The front edge of a desk's writing deck carries the hinges of a fold-down flap. This edge piece fits between two posts 770 mm apart and 40 mm deep, and joins a 22 mm deck that begins 40 mm behind the posts' faces, level above and below. Two brass butt hinges are centred 278 mm either side of the middle. Their pins lie level with the deck's surface and 1.5 mm in front of the posts' faces. Each leaf is 60 mm wide, 2.5 mm thick and reaches 20 mm back from the pin, with three 3 mm wood screws 11.5 mm behind the pin, at 20 mm spacing. A lean on the flap's edge pulls each hinge up with about 70 N. Yearly need: 200.

The screws enter only 10 mm behind the front edge and are pulled upward, so I want solid wood there and not the layers of a plywood edge. The rail is cherry, 770 × 40 × 22 mm, routed from a planed strip.

The leaves lie flush in recesses 2.5 mm deep, 0.2 mm over the hinge's width, with 3.2 mm corners left by the cutter. Pilot holes of 2.1 mm go 14.5 mm down and stop 5 mm above the underside. Three 8 mm dowels line the rail up with the deck, at the middle and 200 mm to each side, clear of the hinges. Two more at each end hold it to the posts.

The model, in FreeCAD:

```python
"""Deck rail."""

import FreeCAD as App
import Part
from FreeCAD import Vector

WIDTH = 850
POST = 40
DECK_T = 22
OUT = WIDTH / 2
INNER = OUT - POST
FIT = 0.2
CORNER_R = 3.2  # inside corners of routed recesses
PILOT_D = 2.1
DOWEL_D = 8
DOWEL_L = 35
DECK_DOWEL_X = [-200, 0, 200]
DECK_RAIL_DOWELS = [(12, DECK_T / 2), (28, DECK_T / 2)]
HINGE_OUT = 1.5
HINGE_X, HINGE_L = 278, 60
LEAF_W = 20
LEAF_T = 2.5
HINGE_SCREWS = [(x, 11.5) for x in (-20, 0, 20)]


def holes(points, direction, d, depth):
    return [Part.makeCylinder(d / 2, depth, p, direction) for p in points]


def dowel_holes(points, direction, length=DOWEL_L / 2):
    return holes(points, direction, DOWEL_D, length + 1)


def end_dowel_holes(dowels):
    left = dowel_holes([Vector(-INNER, y, z) for y, z in dowels], Vector(1, 0, 0))
    return left + [h.mirror(Vector(0, 0, 0), Vector(1, 0, 0)) for h in left]


def hinge_recesses(origin):
    """Room for two hinge leaves, under a plane whose x axis is the hinge line."""
    length = HINGE_L + FIT
    width = 2 * LEAF_W + FIT
    recesses = []
    for x in (-HINGE_X, HINGE_X):
        corner = origin + Vector(x - length / 2, -width / 2, -LEAF_T)
        box = Part.makeBox(length, width, 2 * LEAF_T, corner)
        upright = [e for e in box.Edges if e.BoundBox.ZLength > LEAF_T]
        recesses.append(box.makeFillet(CORNER_R, upright))
    return recesses


hinge_screws = [(s * HINGE_X + x, y) for s in (1, -1) for x, y in HINGE_SCREWS]

rail = Part.makeBox(2 * INNER, POST, DECK_T, Vector(-INNER, 0, 0))
cutters = (
    hinge_recesses(Vector(0, -HINGE_OUT, DECK_T))
    + holes([Vector(x, y - HINGE_OUT, DECK_T - LEAF_T) for x, y in hinge_screws], Vector(0, 0, -1), PILOT_D, 14.5)
    + dowel_holes([Vector(x, POST, DECK_T / 2) for x in DECK_DOWEL_X], Vector(0, -1, 0))
    + end_dowel_holes(DECK_RAIL_DOWELS)
)
for cutter in cutters:
    rail = rail.cut(cutter)

result = rail
Part.show(result)
```
